Lower half of a small KVM adapter's case: it carries the circuit board and rear sockets; a cover is lowered on, then slid 5 mm rearward. 3,000 a year, indoors. Millimetres from the middle of the underside, y rearward, z up.

- Cover inside: x ±96.7, roof z 24.2, front wall y −49.2 with returns to −46.8; rear edge y 50.
- M3 screws, sides: y ±43 (cover) and ±34 (rack brackets), z 12.5; roof: x 0, y 44.
- Cover vents to keep clear: y ±25, z 8–15.
- Standoff spigots, 4.2 diameter: (±69, −41), (0, −41), (±82, 22), (0, 29).
- VGA, z 13.45: x 74, 38, −12; shells up to 17.5x9, 4-40 posts 25 apart.
- USB-B, z 12.7: x 13, −37; 12x11.
- USB-A, z 14.4: x −52.5, −62, −71.5; 7x14.
- DC plug, 5.5 diameter: x −84.5, z 13.7.
- Socket heights vary ±0.3.
- Plug pushes of 35 N; shielding contact with the cover.

One piece of 0.6 mm galvanised steel, turret punched and folded, gives floor, rear wall and sides without progressive dies. Powder covers only the faces left in view; those that touch the cover stay bare.

The sides stand 0.3 mm inside the cover and guide it, with 2.5 mm bevels at their leading corners. Between y ±28 they are cut down to z 6, clear of the vents. A 3.5 mm front lip meets the cover's front wall. A 10 mm flange under the roof carries four dimples, 0.3 mm high, that close the gap there.

Plain sheet would hold little more than one turn of M3, so nine drawn collars bring the metal to 1.4 mm. The USB openings leave 0.4 mm all round, more than the sockets' scatter. The VGA posts get upright slots, 4.2 x 3.4 mm, so they can clamp at whatever height the board sits. The wall then helps the standoffs take plug pushes.

The part in CadQuery (millimetres):

```python
"""Base."""

from math import radians, tan
import cadquery as cq

WIDTH, DEPTH, HEIGHT = 195, 100, 25
COVER_T, BASE_T = 0.8, 0.6
BASE_BEND = 2 * BASE_T
GAP = 0.3  # between cover and base, for the scatter of the bends; the screws spring the base's sides out across it
RELIEF = 0.4
INNER_X = WIDTH / 2 - COVER_T - GAP  # outside of the base, and ends of the front and rear walls
WALL_X = INNER_X - BASE_BEND - RELIEF
RETURN = 3.2
FLANGE, FLANGE_Z = 10, HEIGHT - COVER_T - GAP  # on top of the rear wall
LIP_Y, LIP_H = -DEPTH / 2 + COVER_T, 3.5  # the front wall is bent past square and presses on this lip
EAR_Y = (-DEPTH / 2 + RETURN + GAP, DEPTH / 2 - 2)  # ends of the base's sides
EAR_H, LEAD = FLANGE_Z, 2.5  # they carry the cover as it slides home, and are bevelled in front
NOTCH_W, NOTCH_Z = 56, 6  # they are cut down behind the vents
SIDE_Z = HEIGHT / 2
SCREW_Y, BRACKET_Y, TOP_SCREW_Y = 43, 34, 44
M3 = 3
COLLAR_H, COLLAR_MOUTH = 0.8, 3.5  # tapped collars; the mouth clears a screw's cone
DIMPLE_D, DIMPLE_Y, DIMPLES_X = 2, 44.5, (-56, -28, 28, 56)  # on the flange: they touch the cover and close the seam
BOARD_T = 1.6
STANDOFF_H = 5.6
SPIGOT_D = 4.2
STANDOFFS = [(-69, -41), (0, -41), (69, -41), (-82, 22), (0, 29), (82, 22)]
BOARD_Z = STANDOFF_H + BOARD_T
VGA_OUT_X, VGA_IN_X, DC_X = 74, (38, -12), -84.5
USB_B_X = [x - 25 for x in VGA_IN_X]
REAR_USB_X = [-52.5 - 9.5 * i for i in range(3)]
PLAY = 0.4  # round a port in its cut-out
VGA_Z = 6.25
VGA_POSTS = 25
VGA_FLANK = 10
VGA_CUT = (20.5, 11.4, 3)
POST_SLOT = (4.2, 3.4)
USB_A_Z = 7.2
USB_A_FLARE = (7, 14)
USB_A_CUT = [size + 2 * PLAY for size in USB_A_FLARE]
USB_B = (12, 11)
USB_B_Z, USB_B_CUT = USB_B[1] / 2, [size + 2 * PLAY for size in USB_B]
DC_Z = 6.5
DC_CUT = 7.5


def across(y, z=0):
    """Sketch plane parallel to the front wall; it extrudes toward the front."""
    return cq.Workplane("XZ", origin=(0, y, z))


def d_corners(width, height, radius):
    """Corners of a D-sub outline before they are rounded, the wide side up."""
    top = width / 2 + radius * (tan(radians(45 + VGA_FLANK / 2)) - 1)
    bottom = top - height * tan(radians(VGA_FLANK))
    return [(top, height / 2), (-top, height / 2), (-bottom, -height / 2), (bottom, -height / 2)]


def d_shape(width, height, radius):
    corners = d_corners(width, height, radius)
    return cq.Sketch().polygon([*corners, corners[0]]).vertices().fillet(radius)


def block(width, y, z):
    """A box between two depths and two heights."""
    return (
        cq.Workplane("XY")
        .box(width, y[1] - y[0], z[1] - z[0], centered=(True, False, False))
        .translate((0, y[0], z[0]))
    )


y = DEPTH / 2

# top flange, rear wall, floor and lip
base = (
    block(2 * WALL_X, (LIP_Y, y), (0, FLANGE_Z))
    .edges("|X")
    .fillet(BASE_BEND)
    .cut(
        block(2 * WALL_X, (LIP_Y + BASE_T, y - BASE_T), (BASE_T, FLANGE_Z - BASE_T))
        .edges("|X")
        .fillet(BASE_BEND - BASE_T)
    )
    .cut(block(2 * WALL_X, (LIP_Y, y - FLANGE), (LIP_H, FLANGE_Z)))
    .union(block(2 * INNER_X, (y - BASE_T, y), (BASE_BEND + RELIEF, FLANGE_Z - BASE_BEND - RELIEF)))
)

# sides
ears = (
    cq.Workplane("YZ")
    .polyline(
        [
            (EAR_Y[0], 0),
            (EAR_Y[0], EAR_H - LEAD),
            (EAR_Y[0] + LEAD, EAR_H),
            (-NOTCH_W / 2, EAR_H),
            (-NOTCH_W / 2, NOTCH_Z),
            (NOTCH_W / 2, NOTCH_Z),
            (NOTCH_W / 2, EAR_H - LEAD),
            (NOTCH_W / 2 + LEAD, EAR_H),
            (EAR_Y[1], EAR_H),
            (EAR_Y[1], 0),
        ]
    )
    .close()
    .extrude(WIDTH / 2, both=True)
)
sides = (
    block(2 * INNER_X, EAR_Y, (0, EAR_H))
    .edges("|Y and <Z")
    .fillet(BASE_BEND)
    .cut(
        block(2 * (INNER_X - BASE_T), EAR_Y, (BASE_T, EAR_H))
        .edges("|Y and <Z")
        .fillet(BASE_BEND - BASE_T)
    )
    .intersect(ears)
)
base = base.union(sides)

dimple = cq.Solid.makeCone(DIMPLE_D / 2 + GAP, DIMPLE_D / 2, GAP)
for x in DIMPLES_X:
    bump = cq.Workplane(obj=dimple.moved(cq.Location((x, DIMPLE_Y, FLANGE_Z))))
    base = base.union(bump).cut(bump.translate((0, 0, -BASE_T)))

side_screws = [(s * v, 0) for v in (SCREW_Y, BRACKET_Y) for s in (-1, 1)]
for plane, points in (
    (cq.Plane((INNER_X, 0, SIDE_Z), (0, 1, 0), (1, 0, 0)), side_screws),
    (cq.Plane((-INNER_X, 0, SIDE_Z), (0, 1, 0), (-1, 0, 0)), side_screws),
    (cq.Plane((0, TOP_SCREW_Y, FLANGE_Z), (1, 0, 0), (0, 0, 1)), [(0, 0)]),
):
    collars = cq.Workplane(plane).pushPoints(points).circle((M3 + BASE_T) / 2).extrude(-(BASE_T + COLLAR_H))
    base = (
        base.union(collars)
        .copyWorkplane(cq.Workplane(plane))
        .pushPoints(points)
        .cskHole(M3, COLLAR_MOUTH, 90, BASE_T + COLLAR_H)
    )

# ports
vga_x = (VGA_OUT_X, *VGA_IN_X)
vga = d_shape(*VGA_CUT)
posts = [(u + s * VGA_POSTS / 2, VGA_Z) for u in vga_x for s in (-1, 1)]
wall = across(y, BOARD_Z)
base = (
    base.cut(wall.placeSketch(*[vga.moved(cq.Location((u, VGA_Z, 0))) for u in vga_x]).extrude(BASE_T))
    .cut(wall.pushPoints(posts).slot2D(*POST_SLOT, 90).extrude(BASE_T))
    .cut(wall.pushPoints([(u, USB_B_Z) for u in USB_B_X]).rect(*USB_B_CUT).extrude(BASE_T))
    .cut(wall.pushPoints([(u, USB_A_Z) for u in REAR_USB_X]).rect(*USB_A_CUT).extrude(BASE_T))
    .cut(wall.pushPoints([(DC_X, DC_Z)]).circle(DC_CUT / 2).extrude(BASE_T))
)

base = base.cut(cq.Workplane("XY").pushPoints(STANDOFFS).circle(SPIGOT_D / 2).extrude(BASE_T))

result = base
```
